A film gripper stays open because a small collar springs into a keyhole in its jaw; pressing a button pushes the collar out again. Design the button.

Depths are measured inward from the machine's rear face. The frame has a bore 18.2 wide and 6 deep, then a 5 mm guide hole to depth 11. The jaw's plate follows, with its inner face at depth 17; its slot is 5.4 wide. The collar, 4 long, is fixed to the button's inner end by an M3 x 10 screw, and a spring pushes it outward with about 3 N. With the gripper shut, the collar rests on the jaw's inner face. With it open, the button stands 2.5 further out.

Fully pressed, the collar must clear the jaw by 0.5, and the head must still stand proud for a fingertip. Hands with gloves and alcohol wipes are normal here. Make 400 a year.

Everything is round and on one axis, so I turn it in one piece from stainless 303, which needs no coating against alcohol.

The stem is 4.94 in diameter, a free sliding fit in the 5 mm guide hole, and it passes the jaw's slot easily. Its length sets the release. The head stops on the bore's floor at depth 6, and the collar must then be at 17.5, so the stem is 11.5 long.

The head is 18 across, with 0.1 mm of play all round in its bore, and 6.5 thick. Fully pressed it is still 0.5 proud; with the gripper shut it is 1 proud, and with the gripper open 3.5, so a finger can feel the state. Even then 3 mm of the head stay in the bore. A 2 mm radius softens its edge.

The stem's end has an M3 thread 7.5 deep, for the 6 mm of screw that come through the collar.

CAD program (build123d, mm):

```python
"""Release button. z = 0 is the end of its stem."""

from build123d import *

DEPTH = 235
REAR_Y = 224  # inner face of the frame; y runs from the machine's front to its rear face, at DEPTH
JAW_Y = (218, REAR_Y - 0.1)
BUTTON_D = 18
BUTTON_SEAT = 229
BUTTON_STEM = 5
BUTTON_TRAVEL = (-0.5, 2.5)
DOWN = (0, 0, -1)
LEFT = (-1, 0, 0)
RIGHT = (1, 0, 0)
BACK = (0, 1, 0)
UNDER = (Align.CENTER, Align.CENTER, Align.MAX)
CUT = Mode.SUBTRACT


def outline(corners, radius=0):
    """A polygon; a corner is (u, v), or (u, v, radius) if it has a radius of its own."""
    if sum(a[0] * b[1] - b[0] * a[1] for a, b in zip(corners, [*corners[1:], corners[0]])) < 0:
        corners = corners[::-1]
    with BuildSketch(mode=Mode.PRIVATE) as sketch:
        Polygon(*[c[:2] for c in corners], align=None)
        for c in corners:
            if r := c[2] if len(c) > 2 else radius:
                fillet(sketch.vertices().sort_by_distance((*c[:2], 0))[0], r)
    return sketch.sketch


def spin(profile, mode=Mode.ADD):
    """Revolves corners (radius, z) about z."""
    revolve(Plane.XZ * outline(profile), Axis.Z, mode=mode)


def facing(way, points):
    """Places whose z points this way."""
    return [Location(Plane(p, x_dir=BACK if way in (LEFT, RIGHT) else RIGHT, z_dir=way)) for p in points]


def drill(places, d, depth):
    with Locations(*places):
        Cylinder(d / 2, depth, align=UNDER, mode=CUT)


PITCH = {3: 0.5, 4: 0.7, 5: 0.8, 6: 1, 8: 1.25, 10: 1.5}


def tap(places, d, depth):
    """Threads of this depth, in holes drilled two pitches deeper."""
    drill(places, d, depth)
    drill(places, round(d - PITCH[d], 1), depth + 2 * PITCH[d])


neck, face, r = BUTTON_SEAT - BUTTON_TRAVEL[0] - JAW_Y[0], DEPTH + 1 - JAW_Y[0], BUTTON_D / 2
with BuildPart() as button:
    spin([(0, 0), (BUTTON_STEM / 2 - 0.03, 0), (BUTTON_STEM / 2 - 0.03, neck), (r, neck), (r, face, 2), (0, face)])
    tap(facing(DOWN, [(0, 0, 0)]), 3, 7.5)

result = button.part
```
